This is the body of a 2U rack panel that switches 32 A mains. Everything else is fixed to it.

Places are x/y/z in mm from the middle of the underside, at the outer face of the rear plates, 1.5 behind the floor's own edge.

- Body 432 wide, 660 deep, 85 high under a lid.
- Lid and cover, M3: ±207/20, ±207/230, ±207/440, ±207/650, 207/460.
- Rear plates, 1.5 thick, ending flush at y 0, M4: x ±207, z 8 and 77.
- Front pan, tapped M3, y 650: floor x ±150; sides z 24.5 and 60.5. Heads flush.
- Ears and rails, M4, each side: y 35, 610, 635; z 12.5, 72.5.
- Floor, M4 upwards: −117.25/270, −27.25/270, −127/380, −127/490, 76.5/40, 76.5/220, 76.5/400, −6/450, −6/620, 55/444, 81/535, 189/535, 60/464, 185/40, −185/360.
- Floor, M4 standoffs: 30/470, 30/590.
- Breakers behind the rear plate, 13.9 up, x −197 to 53.
- Live bar 10 up at y 46: keep 4 clear with 250 N under the floor.
- Hangs 13 kg from its front side holes.

The floor and sides are one U of 1.5 mm DC01 steel, punched on a turret, bent and powder coated, so the long corners need no joints. Flanges 16 mm wide along the top and at the rear corners take the lid and plates. The rear flanges are set in by 1.5 mm, which brings the plates flush.

A bare 1.5 mm sheet holds only about two turns of M4. Tapped collars double the thread to 3 mm, and give M3 screws 2.8 mm.

The floor's rear edge is free under the live bar, so it turns up into a 13 mm lip that passes 0.9 mm under the breakers. Its stiffness under 250 N is to be tested.

The front pan's screws sit in 90° countersinks 1.1 mm deep, within three quarters of the sheet. Floor studs and standoffs are clinched from below in 4 and 7.1 mm holes, which leaves the underside flat. Reliefs at the corners keep the bends apart. Each side also has two shallow sunk beads.

CAD program (FreeCAD, mm):

```python
"""Chassis."""

import math

import FreeCAD as App
import Part
from FreeCAD import Vector

W, D, H = 432, 660, 85  # H: to the underside of the lid; EIA-310 2U allows 450 x 88.1
MID = H / 2
T = 1.5
FLANGE = 16
COLLAR = {3: 1.3, 4: 1.5}  # height of a tapped collar by its thread: all that the metal of the hole gives
RELIEF, SETBACK, NOTCH = 3.5, 5.5, 1.5  # bend reliefs: from the floor or top, from the rear, and beside a flange
FLOOR_LIP, FLOOR_LIP_X = 13, (-196, 52)  # upturned rear edge, which stiffens the floor under the line busbar
CLEAR_M3 = 3.4
SUNK_D = 5.6
SCREW_X = W / 2 - 9
BRACKET_Y, BRACKET_Z = (25, 50), (MID - 30, MID + 30)  # tapped for the rack ears, from the front
CLEAT_Y = 35  # tapped for a rail kit; neither these holes nor the ears' point at bare live metal
SIDE_HOLES = [(y, z) for y in (CLEAT_Y, *(D - back for back in BRACKET_Y)) for z in BRACKET_Z]
BEAD, BEAD_DEPTH, BEADS = (40, 6, 2.5), 1.5, [(79, MID + s * 16) for s in (-1, 1)]  # sunk into each side
ACCESS_Y = 450
LID_EDGE = 10
FRONT_ROW = D - LID_EDGE
LID_ROWS = (20, 230, ACCESS_Y - LID_EDGE)
BAY_SCREWS = [(26, ACCESS_Y - LID_EDGE), (LID_EDGE, ACCESS_Y + LID_EDGE)]
DIVIDER_SCREW = (81, LID_ROWS[0])  # holds the lid's rear edge down
LID_SCREWS = [(s * SCREW_X, y) for s in (-1, 1) for y in LID_ROWS] + [(-SCREW_X, FRONT_ROW), (-LID_EDGE, FRONT_ROW), BAY_SCREWS[0], DIVIDER_SCREW]
ACCESS_SCREWS = [(x, y) for x in (LID_EDGE, SCREW_X) for y in (ACCESS_Y + LID_EDGE, FRONT_ROW)]
SEAM_X = 72.5
SEAM = 2
PLATE_W = W / 2 + SEAM_X - SEAM / 2
PLATE_X = (PLATE_W - W) / 2
SCREW_RISE = 69
SCREW_Z = (MID - SCREW_RISE / 2, MID + SCREW_RISE / 2)
FRONT_SIDE_Z, FRONT_FLOOR_X = (MID - 18, MID + 18), (-150, 150)
DIVIDER_X = 90.5
BAY_X = -20
BAY_Y = 430
FOOT_IN = 14  # from a wall to the floor studs that locate, hold and earth it
DIVIDER_FEET = [(DIVIDER_X - FOOT_IN, y) for y in (40, 220, 400)]
BAY_FEET = [(BAY_X + FOOT_IN, y) for y in (450, 620)] + [(55, BAY_Y + FOOT_IN)]
BLOCK = (135, 535)
BLOCK_STUDS = 108
BAR_PITCH = 15
NEUTRAL_WAYS, EARTH_WAYS = ([(k - (n - 1) / 2) * BAR_PITCH for k in range(n)] for n in (5, 7))
NEUTRAL_FIXING, EARTH_FIXING = (2 * (ways[-1] + BAR_PITCH) for ways in (NEUTRAL_WAYS, EARTH_WAYS))
NEUTRAL, EARTH = (PLATE_X, 270), (30, 530)  # a screwdriver fits between the neutral bar and the breakers
BAY_STUD = (60, 464)
CHANNEL_STUD = (185, 40)
LID_STUD = (-185, 360)
CHASSIS_STUDS = [BAY_STUD, CHANNEL_STUD, LID_STUD]  # the last lies under the lid's own
LOOM_X = -110
CLIP_Y = (380, 490)
CLIP_ARM = 17
PILLARS = [(NEUTRAL[0] + s * NEUTRAL_FIXING / 2, NEUTRAL[1]) for s in (-1, 1)]
STANDOFFS = [(EARTH[0], EARTH[1] + s * EARTH_FIXING / 2) for s in (-1, 1)]
BLOCK_FEET = [(BLOCK[0] + s * BLOCK_STUDS / 2, BLOCK[1]) for s in (-1, 1)]
CLIPS = [(LOOM_X - CLIP_ARM, y) for y in CLIP_Y]
FLOOR_STUDS = PILLARS + CLIPS + DIVIDER_FEET + BAY_FEET
FLOOR_SCREWS = [(x, FRONT_ROW) for x in FRONT_FLOOR_X]
STUD_HOLE = 4
STANDOFF_HOLE = 7.1

X, Y, Z = Vector(1, 0, 0), Vector(0, 1, 0), Vector(0, 0, 1)


def angle(corner, x, y, a, b, run):
    """Sheet bent once, its outer corner at the given point and its legs a along x and b along y."""

    def at(u, v):
        return corner + x * u + y * v

    outer = 2 * T - 2 * T * math.sqrt(0.5)
    inner = 2 * T - T * math.sqrt(0.5)
    outline = Part.Wire([
        Part.Arc(at(2 * T, 0), at(outer, outer), at(0, 2 * T)).toShape(),
        Part.makeLine(at(0, 2 * T), at(0, b)),
        Part.makeLine(at(0, b), at(T, b)),
        Part.makeLine(at(T, b), at(T, 2 * T)),
        Part.Arc(at(T, 2 * T), at(inner, inner), at(2 * T, T)).toShape(),
        Part.makeLine(at(2 * T, T), at(a, T)),
        Part.makeLine(at(a, T), at(a, 0)),
        Part.makeLine(at(a, 0), at(2 * T, 0)),
    ])
    return Part.Face(outline).extrude(run)


def slab(x0, x1, y0, y1, z0, z1):
    return Part.makeBox(x1 - x0, y1 - y0, z1 - z0, Vector(x0, y0, z0))


def collars(body, places, inward, thread):
    height = COLLAR[thread]
    rims = [Part.makeCylinder((thread + T) / 2, height, p + inward * T, inward) for p in places]
    holes = [Part.makeCylinder(thread / 2, T + height, p, inward) for p in places]
    return body.fuse(rims).cut(holes)


def countersunk(place, inward):
    sink = Part.makeCone(SUNK_D / 2, CLEAR_M3 / 2, (SUNK_D - CLEAR_M3) / 2, place, inward)
    return sink.fuse(Part.makeCylinder(CLEAR_M3 / 2, T, place, inward))


def rounded_rect(length, width, radius, z):
    x, y = length / 2 - radius, width / 2 - radius
    centres = [(x, y), (-x, y), (-x, -y), (x, -y)]
    arcs = [
        Part.makeCircle(radius, Vector(cx, cy, z), Z, 90 * i, 90 * (i + 1))
        for i, (cx, cy) in enumerate(centres)
    ]
    edges = []
    for i, arc in enumerate(arcs):
        following = arcs[(i + 1) % 4]
        edges += [arc, Part.makeLine(arc.Vertexes[-1].Point, following.Vertexes[0].Point)]
    return Part.Wire(edges)


# right half of the channel: floor, side and top flange
run = Y * (D - SETBACK)
half = angle(Vector(W / 2, SETBACK, 0), -X, Z, W / 2, MID, run)
half = half.fuse(angle(Vector(W / 2, SETBACK, H), -X, -Z, FLANGE, H - MID, run))

# rear flange
corner = Vector(W / 2, T, RELIEF)
half = half.fuse(angle(corner, Y, -X, SETBACK - T, FLANGE, Z * (H - 2 * RELIEF))).removeSplitter()

half = collars(half, [Vector(SCREW_X, T, z) for z in SCREW_Z], Y, 4)
half = collars(half, [Vector(W / 2, y, z) for y, z in SIDE_HOLES], -X, 4)

length, width, radius = BEAD
bead = Part.makeLoft(
    [
        rounded_rect(length, width, radius, 0),
        rounded_rect(length + 2 * BEAD_DEPTH, width + 2 * BEAD_DEPTH, radius + BEAD_DEPTH, BEAD_DEPTH),
    ],
    True,
    True,
)
for y, z in BEADS:
    recess = bead.copy()
    # length along Y, width along Z, opening towards +X
    recess.Placement = App.Placement(Vector(W / 2 - BEAD_DEPTH, y, z), App.Rotation(Vector(1, 1, 1), 120))
    half = half.fuse(recess.translated(Vector(-T, 0, 0))).cut(recess)

half = half.cut([countersunk(Vector(W / 2, FRONT_ROW, z), -X) for z in FRONT_SIDE_Z])

body = half.fuse(half.mirror(Vector(0, 0, 0), X)).removeSplitter()

# rear edge of the floor
floor_corner = Vector(FLOOR_LIP_X[0], T, 0)
body = body.fuse([
    slab(SETBACK - W / 2, FLOOR_LIP_X[0] - NOTCH, T, SETBACK, 0, T),
    slab(FLOOR_LIP_X[1] + NOTCH, W / 2 - SETBACK, T, SETBACK, 0, T),
    angle(floor_corner, Y, Z, SETBACK - T, FLOOR_LIP, X * (FLOOR_LIP_X[1] - FLOOR_LIP_X[0])),
]).removeSplitter()

body = collars(body, [Vector(x, y, H) for x, y in LID_SCREWS + ACCESS_SCREWS if abs(x) == SCREW_X], -Z, 3)

# floor holes, from below
holes = [countersunk(Vector(x, y, 0), Z) for x, y in FLOOR_SCREWS]
holes += [Part.makeCylinder(STUD_HOLE / 2, T, Vector(x, y, 0)) for x, y in FLOOR_STUDS + BLOCK_FEET + CHASSIS_STUDS]
holes += [Part.makeCylinder(STANDOFF_HOLE / 2, T, Vector(x, y, 0)) for x, y in STANDOFFS]

result = body.cut(holes).removeSplitter()
Part.show(result)
```
